- Job: holds 500 ml of water, plant feed or diluted cleaner below the neck, under a hand sprayer. The level must show, and wet hands must hold it.
- Neck: 28-400 finish, right-hand thread 27.13 to 27.64 mm across, pitch 4.23 mm.
- A screw cap reaches 10.1 mm down from the lip. It presses a foam washer, 27 mm across, on the lip; a stiff flange backs the foam outside 17.1 mm diameter.
- The pump's reaction, up to 75 N, pulls up on the thread and pushes down on the lip.
- A 7.4 mm stem and a flexible 5 mm dip tube pass through the mouth. The tube is cut to suit the floor.
- Room: 90 mm across; lip no higher than 170 mm.
- The shop cannot stretch-blow.
- 1,000,000 a year.

A visible level and watery contents suit tinted PET. With no stretch-blowing, the bottle is blown from a plain tube in two mould halves with a separate base plug, so the neck is a shell too: 1 mm thick, with the wall following thread and ring. The lip turns inward to a 21 mm hole. That leaves a 2 mm land for the washer and keeps the neck round under the cap.

The body is 78 mm across and 150 mm high, for about 525 ml. Its wall is 0.75 mm; a thinner one would save mass, but the process would thin the neck with it.

Forty convex ribs, 0.7 mm deep, give grip. Those next to the two seams are shallower, down to 0.2 mm, because full-depth valleys there would lock in the mould. A 9 mm heel radius helps the wall to blow evenly, and the floor is domed 10.5 mm up so that the bottle stands on its outer ring.

CAD program (CadQuery, mm):

```python
"""Bottle."""

from math import cos, radians, sin, tan
import cadquery as cq

FLANK = 30
BOTTLE_R, HEEL_R, SIDE_TOP, RIBS, RIB_DEPTH = 39, 9, 104, 40, 0.7
BOTTLE_WALL, NECK_WALL = 0.75, 1  # blown from a tube, not from a preform with a solid neck: the wall is sized for the cap's load on the neck
SHOULDER = [(BOTTLE_R, SIDE_TOP), (36.3, 112), (31, 117), (25, 120.3), (19, 124.3), (11.5, 131)]
DOME = [(18, -0.2), (15.5, 2.6), (11, 7.5), (4.5, 10.5)]
NECK_Z, LIP_Z, RING_R, RING_Z, RING_H = 128, 150, 13.5, 137.5, 2.2
NECK_R, NECK_THREAD_R, NECK_PITCH, NECK_THREAD_W, NECK_THREAD_Z, NECK_TURNS = 12.5, 13.75, 4.23, 2.4, 143, 1.1  # neck finish 28-400
LIP_R, LIP_T = 10.5, 0.9  # the lip turns inward: it is the washer's land and keeps the neck round


def turned(*profile):
    """A solid of revolution about z through points (r, z)."""
    return cq.Workplane("XZ").polyline(profile).close().revolve(360, (0, 0, 0), (0, 1, 0))


def thread(root, crest, width, pitch, z, turns, short=0):
    """A right-hand ridge that starts on +x at height z, less short turns at each end."""
    sunk = root + (0.2 if root > crest else -0.2)
    foot, tip = (width / 2 + d * tan(radians(FLANK)) for d in (0.2, -abs(crest - root)))
    helix = cq.Workplane(obj=cq.Wire.makeHelix(pitch, pitch * (turns - 2 * short), root))
    return (
        cq.Workplane("XZ")
        .polyline([(sunk, -foot), (crest, -tip), (crest, tip), (sunk, foot)])
        .close()
        .sweep(helix, isFrenet=True)
        .rotate((0, 0, 0), (0, 0, 1), 360 * short)
        .translate((0, 0, z + short * pitch))
    )


def ribbed(r, z, upright=1):
    """The bottle's section at height z: convex ribs with their crests on radius r. upright: the cosine of the wall's lean."""
    crests, valleys = [], []
    for k in range(RIBS):
        angle = radians(360 * (k + 0.5) / RIBS)
        most = 0.1 + 1.3 * abs(tan(angle))  # the valleys next to the mould's two seams are shallower
        valley_r = r * (1 - min(RIB_DEPTH / upright, most) / BOTTLE_R)
        valleys.append(cq.Vector(valley_r * cos(angle), valley_r * sin(angle), z))
        angle = radians(360 * k / RIBS)
        crests.append(cq.Vector(r * cos(angle), r * sin(angle), z))
    return cq.Wire.assembleEdges([cq.Edge.makeThreePointArc(valleys[k - 1], crests[k], valleys[k]) for k in range(RIBS)])


def ribbed_slope(points, tangents, wall, last_wall):
    """Sections along a curve through points (r, z), set in by the wall. A curve that falls has the bottle on its other side."""
    curve, sections = cq.Edge.makeSpline([cq.Vector(*p) for p in points], [cq.Vector(*t) for t in tangents]), []
    for k in range(13):
        way = curve.tangentAt(k / 12)
        spot = curve.positionAt(k / 12) + cq.Vector(-way.y, way.x) * (wall + (last_wall - wall) * (k / 12) ** 8)
        sections.append(ribbed(spot.x, spot.y, way.y))
    return sections


def bottle_form(wall=0, neck_wall=0, top=LIP_Z):
    """The bottle as a solid, less its wall, which thickens over the top of the shoulder to that of the neck."""
    heel = [(BOTTLE_R - HEEL_R + 0.5, wall)]
    heel += [(BOTTLE_R - HEEL_R + (HEEL_R - wall) * sin(radians(a)), HEEL_R - (HEEL_R - wall) * cos(radians(a))) for a in range(15, 91, 15)]
    neck = NECK_R - neck_wall
    side = cq.Solid.extrudeLinear(ribbed(*heel[-1]), [], cq.Vector(0, 0, SIDE_TOP - HEEL_R))
    shoulder = cq.Solid.makeLoft(ribbed_slope(SHOULDER, [(0, 1), (-1, 1)], wall, neck_wall))
    dome = cq.Solid.makeLoft(ribbed_slope(DOME[::-1], [(1, -0.3), (1, -0.4)], wall, wall))
    return (
        cq.Workplane(obj=cq.Solid.makeLoft([ribbed(*p) for p in heel]))
        .union(cq.Workplane(obj=side))
        .union(cq.Workplane(obj=shoulder))
        .union(turned((0, NECK_Z), (neck, NECK_Z), (neck, top), (0, top)))
        .cut(cq.Workplane(obj=dome))
    )


def bottle_blank():
    ring = (
        cq.Workplane("XY", origin=(0, 0, RING_Z - RING_H / 2))
        .circle(RING_R)
        .extrude(RING_H)
        .edges("%CIRCLE")
        .fillet(0.9)
    )
    return (
        bottle_form()
        .union(ring)
        .union(thread(NECK_R, NECK_THREAD_R, NECK_THREAD_W, NECK_PITCH, NECK_THREAD_Z, NECK_TURNS))
    )


bore = NECK_R - NECK_WALL
bottle = (
    bottle_blank()
    .cut(bottle_form(BOTTLE_WALL, NECK_WALL, LIP_Z - LIP_T))
    .cut(thread(bore, bore + 0.9, 1.6, NECK_PITCH, NECK_THREAD_Z, NECK_TURNS, 0.01))  # the wall follows thread and ring
    .cut(turned((bore - 0.2, RING_Z - 0.8), (bore + 1, RING_Z - 0.1), (bore + 1, RING_Z + 0.1), (bore - 0.2, RING_Z + 0.8)))
    .cut(cq.Workplane("XY", origin=(0, 0, LIP_Z)).circle(LIP_R).extrude(-2 * LIP_T))
)

result = bottle
```
